Design the front cover of a rainproof outdoor meter socket. It holds the plug-in meter in place and comes off over it. The datum is the middle of the hasp's top face, at the box's front edge.

- The meter's axis is 65 mm left and 216.5 mm up. Its flange is 176 mm across, with its front face 6 mm ahead of the box's edge. The dome in front is 163 mm across.
- The hasp is 32 mm wide and sticks out forward. It carries the cover, earths it, and takes 200 N if someone presses down.
- The box's sides are 330 mm apart outside.
- A fixed cap overhangs the top. Its front lip ends 319.5 mm up, 3.5 mm ahead of the box's edge, and it is 337 mm wide inside.
- A latch turns on a 5 mm shoulder, 32 mm right and 3.5 mm up.
- There is no gasket. Make 60,000 a year.

The cover hangs between cap and hasp, so its height decides whether it stays on and still comes off. Its top edge goes 3 mm up behind the cap's lip. The 171 mm opening lets it drop (171 - 163) / 2 = 4 mm round the dome, enough to leave the lip.

The same opening overlaps the meter's flange by 2.5 mm all round. A ring raised 6 mm makes room for the flange, which stands that far ahead of the box.

Flanges 13 mm deep on the sides and bottom lap the box's edges and shed rain. The top edge is plain, so it can slide under the lip. The width of 336 mm leaves 0.5 mm a side inside the cap.

An open notch, 37 mm wide, passes the hasp. Its upper edge stays bare, because it carries the cover and earths it.

The cover is blanked and pressed from 1.5 mm galvanised steel. The corners between the flanges are left open, so they need no deep draw.

The part in CadQuery (millimetres):

```python
"""Cover.

It lies face down, so x runs to the left as seen from the front; METER_X and PIVOT count to the right.
y = 0 is its lower edge, 4.5 below the hasp's top face; z = 0 is its front face, 1.5 ahead of the box's edge.
"""

from math import radians, tan
import cadquery as cq

T = 1.5
HEIGHT = 338
FLOOR_Y = 4.5
CAP_H = 14
COVER_W, COVER_R = 336, 1.5
COVER_FLANGE = 13
COVER_LAP = 3  # under the cap's lip: round a glass meter of 163 the cover can drop 4
COVER_H = HEIGHT - CAP_H + COVER_LAP
COVER_CORNER = COVER_R + T
METER_X, METER_Y = -65, 221
OPENING_D, RING_D, RING_H = 171, 184, 6  # ANSI C12.7 ringless cover: the ring traps the meter's flange
RING_SLOPE, RING_BLEND = 45, 3
SLOT_W = 37  # its bare upper edge stands on the hasp and, with the latch, earths the cover
PIVOT = (32, 8)
PIVOT_HOLE = 5.3


def cover_form(skin, depth, height):
    """The cover's inside, grown by skin; it lies face down."""
    face = T - skin
    ring = RING_D / 2 - face * tan(radians(RING_SLOPE / 2))
    cone = cq.Solid.makeCone(
        ring + RING_H / tan(radians(RING_SLOPE)),
        ring,
        RING_H,
        cq.Vector(-METER_X, METER_Y, face),
        cq.Vector(0, 0, -1),
    )
    return (
        cq.Workplane("XY", origin=(0, face, face))
        .box(COVER_W - 2 * face, height - face, depth - face, centered=(True, False, False))
        .edges("not (>Z or >Y)")
        .fillet(COVER_R + skin)
        .union(cq.Workplane(obj=cone))
        # the ring's foot, then its crest
        .edges(cq.selectors.RadiusNthSelector(-1))
        .fillet(RING_BLEND + face)
        .edges("<Z")
        .fillet(RING_BLEND + skin)
    )


# the corners between the flanges stay open
corners = (
    cq.Workplane("XY")
    .pushPoints([(-COVER_W / 2, 0), (COVER_W / 2, 0)])
    .rect(2 * COVER_CORNER, 2 * COVER_CORNER)
    .extrude(COVER_FLANGE)
)
holes = (
    cq.Workplane("XY")
    .moveTo(-METER_X, METER_Y)
    .circle(OPENING_D / 2)
    .moveTo(-PIVOT[0], PIVOT[1])
    .circle(PIVOT_HOLE / 2)
    .extrude(COVER_FLANGE, both=True)
)
slot = cq.Workplane("XY").rect(SLOT_W, 2 * FLOOR_Y).extrude(COVER_FLANGE)

cover = (
    cover_form(T, COVER_FLANGE, COVER_H)
    .cut(cover_form(0, COVER_FLANGE, COVER_H))
    .cut(corners)
    .cut(holes)
    .cut(slot)
)

result = cover
```
